We need the plate that ties the front beam of a small walking robot's pelvis to its back plate. Ten a year, used indoors.

Datum: x from the robot's middle, y toward the rear from the hip axis.
- The beam's rear face is at y = -27. It has two slots for tabs 12 × 6 mm, at x = ±39.
- The back plate's front face is at y = 27. It has three slots for tabs 6 × 6 mm, at x = 0 and ±40. Both plates are 6 mm thick.
- A regulator hangs below on two M3 screws at x = 0, y = -20 and 2. Their heads may not stand above the plate.
- A 3 mm upright frame stands against an edge at y = -12, with feet 12 mm wide just inside x = ±35.
- Servo leads and power wires must rise between y = -9 and 27.

A slap on the stop switch puts 1.3 N m into the right beam tab, bending the plate up or down.

The plate spans 54 mm, must let leads through and has to carry 1.3 N m from one beam tab. I cut it by laser from 6 mm clear acrylic, to suit the slots, and cement its tabs.

A rail 90 × 15 mm lies along the beam. Three prongs, each 10 mm wide, run from it to the back plate, and the leads rise between them. The outer prongs end at x = ±45, in line with the beam tabs, so the moment runs straight through. One prong alone sees 1,300 / (10 × 6² / 6) = 22 MPa. Its 6 mm tab would see 36 MPa, about half of what cast acrylic bears.

The frame's feet fit between the prongs, against the rail's rear edge. Two 28 × 7 mm windows lighten the rail and leave 4 mm on each side. The regulator's holes are 3.4 mm, counterbored 6.2 mm wide and 2 mm deep on a mill, which sinks the heads and leaves 4 mm under them.

The part in CadQuery (millimetres):

```python
"""Deck. The pelvis cross plate: it ties the beam to the back plate, and the leads rise between its prongs."""

import cadquery as cq

THICK = 6
LEAD_IN = 0.5
WEB = 3
M3_CLEAR = 3.4
FLANGE_Z = 26.6
HORN_TOP = 46.6
POST_H = 27
SERVO_LIFT = POST_H - FLANGE_Z
STACK = SERVO_LIFT + HORN_TOP    # from the plate behind a servo to its horn's face
HIP_HORN_Y = -20
HIP_BACK_Y = HIP_HORN_Y + STACK
DECK_WINDOWS = [(side * 22, -19.5, 28, 7) for side in (-1, 1)]
DECK_HALF = 45
DECK_RAIL_Y = -12
PRONG_W = 10
PRONG_TAB = 6
DECK_TAB = 12
DECK_TAB_X = DECK_HALF - DECK_TAB / 2     # the tabs in the beam lead the moment of a slap on the stop switch straight into the outer prongs
PRONG_X = (PRONG_W / 2 - DECK_HALF, 0, DECK_HALF - PRONG_W / 2)
BEAM_Y = -30
BEAM_REAR = BEAM_Y + THICK / 2
REGULATOR_Y = -9
REGULATOR_PITCH = 22
HEAD_ROOM = (6.2, 2)             # sinks a screw's head below the face of beam or deck, across and deep


def span(x0, x1, y0, y1):
    """A plate between two corners."""
    return cq.Workplane("XY").box(abs(x1 - x0), abs(y1 - y0), THICK).translate(((x0 + x1) / 2, (y0 + y1) / 2, 0))


def tab(x, y, heading, width, length):
    """A tab that stands out from (x, y), with a lead-in at its tip."""
    w = width / 2
    return (
        cq.Workplane("XY")
        .polyline([(0, -w), (length - LEAD_IN, -w), (length, LEAD_IN - w), (length, w - LEAD_IN), (length - LEAD_IN, w), (0, w)])
        .close()
        .extrude(THICK / 2, both=True)
        .rotate((0, 0, 0), (0, 0, 1), heading)
        .translate((x, y, 0))
    )


def window(x, y, width, height):
    return cq.Workplane("XY").box(width, height, THICK).edges("|Z").fillet(WEB).translate((x, y, 0))


DECK_HOLES = [(0, REGULATOR_Y + side * REGULATOR_PITCH / 2) for side in (-1, 1)]

deck = span(-DECK_HALF, DECK_HALF, BEAM_REAR, DECK_RAIL_Y)
for x in PRONG_X:
    deck = deck.union(span(x - PRONG_W / 2, x + PRONG_W / 2, DECK_RAIL_Y, HIP_BACK_Y))
    deck = deck.union(tab(x, HIP_BACK_Y, 90, PRONG_TAB, THICK))
for side in (-1, 1):
    deck = deck.union(tab(side * DECK_TAB_X, BEAM_REAR, -90, DECK_TAB, THICK))
for opening in DECK_WINDOWS:
    deck = deck.cut(window(*opening))

deck = (
    deck.faces(">Z")
    .workplane(origin=(0, 0, 0))
    .pushPoints(DECK_HOLES)
    .cboreHole(M3_CLEAR, HEAD_ROOM[0], HEAD_ROOM[1])
)

result = deck
```
